Inside a ball-collecting robot, golf balls (42.7 mm, 46 g) roll down a narrow ramp in single file. This part guards the ramp's front edge when the robot brakes or is bumped.

- The ramp is 3 mm acrylic and falls 5° along the edge to be guarded. That edge is 67 mm long.
- At its upper end the ramp widens forward in a square step, and balls arrive from there, not always in line.
- At its lower end the edge meets an upright acrylic wall.
- The ramp has one tab on this edge, 8 mm long, 3 mm thick and 3 mm deep, centred 32 mm from the step.
- The lane is only 39 mm wide between this part and the rail opposite, which stands 8 mm above the ramp and ends 19 mm past the step, where the balls leave on that side. A ball must still roll through freely.
- One is needed.

A 39 mm lane is narrower than the ball, so the rail has to stay under the ball's middle. It stands 8 mm above the ramp. At that height the ball is 2 × √(21.35² − 13.35²) = 33 mm wide, which leaves about 6 mm of play. To climb out, a ball would need a sideways push of 16.7 / 13.35 = 1.25 times its weight.

The rail is one flat piece of 3 mm acrylic, laser cut like the ramp so that the two can be cemented. Its long edges slope at the ramp's 5° and its lower end is upright, to meet the wall squarely.

It reaches 7 mm below the ramp's top. That leaves material all round the slot, 8.4 × 3.6 mm, which takes the ramp's tab and sets the height without a jig.

The upper end starts about 0.6 mm clear of the step and rises at about 45°, so a ball that arrives out of line meets a slope and not an upright end.

The model, in FreeCAD:

```python
"""Front rail, drawn flat: x runs level toward the lower end, y is up and z is the thickness.

The ramp's top passes through (0, 37), and its step lies 30 down the slope from there.
"""

import math
import FreeCAD as App
import Part
from FreeCAD import Vector

THIN = 3
PLAY, SLOT_W = 0.4, 3.6  # of a tab along its slot; the slot for the thin sheet
EDGE = 0.5  # chamfers and lead-ins
LIP = 8
HOPPER_X = 97
SHORT_TAB = 8
UPPER_RAMP = (0, 37, -5)
RAMP_HEAD = 30
RAIL_TAB = 62
RAIL_DEPTH = 7


def rise(x, slope):
    return x * math.tan(math.radians(slope))


def over(ramp, x, high=0):
    """The point at x that is so high over a ramp."""
    return Vector(x, ramp[1] + rise(x - ramp[0], ramp[2]) + high, 0)


def ramp_slots(ramp, tabs):
    """Where a ramp's tabs meet a wall."""
    slope = App.Placement(Vector(ramp[0], ramp[1], 0), App.Rotation(Vector(0, 0, 1), ramp[2]))
    return [slope * App.Placement(Vector(along, -THIN / 2, 0), App.Rotation()) for along in tabs]


def wall(outline, slots=()):
    """A flat plate, with slots for a ramp's tabs, where given."""
    plate = Part.Face(Part.makePolygon(outline + outline[:1])).extrude(Vector(0, 0, THIN))
    length = SHORT_TAB + PLAY
    for slot in slots:
        cutter = Part.makeBox(length, SLOT_W, THIN, Vector(-length / 2, -SLOT_W / 2, 0))
        plate = plate.cut(cutter.transformed(slot.toMatrix()))
    return plate


start = RAMP_HEAD + EDGE

result = wall([over(UPPER_RAMP, *p) for p in ((start, -RAIL_DEPTH), (HOPPER_X, -RAIL_DEPTH), (HOPPER_X, LIP), (start + LIP, LIP), (start, 0))], slots=ramp_slots(UPPER_RAMP, [RAIL_TAB]))
Part.show(result)
```
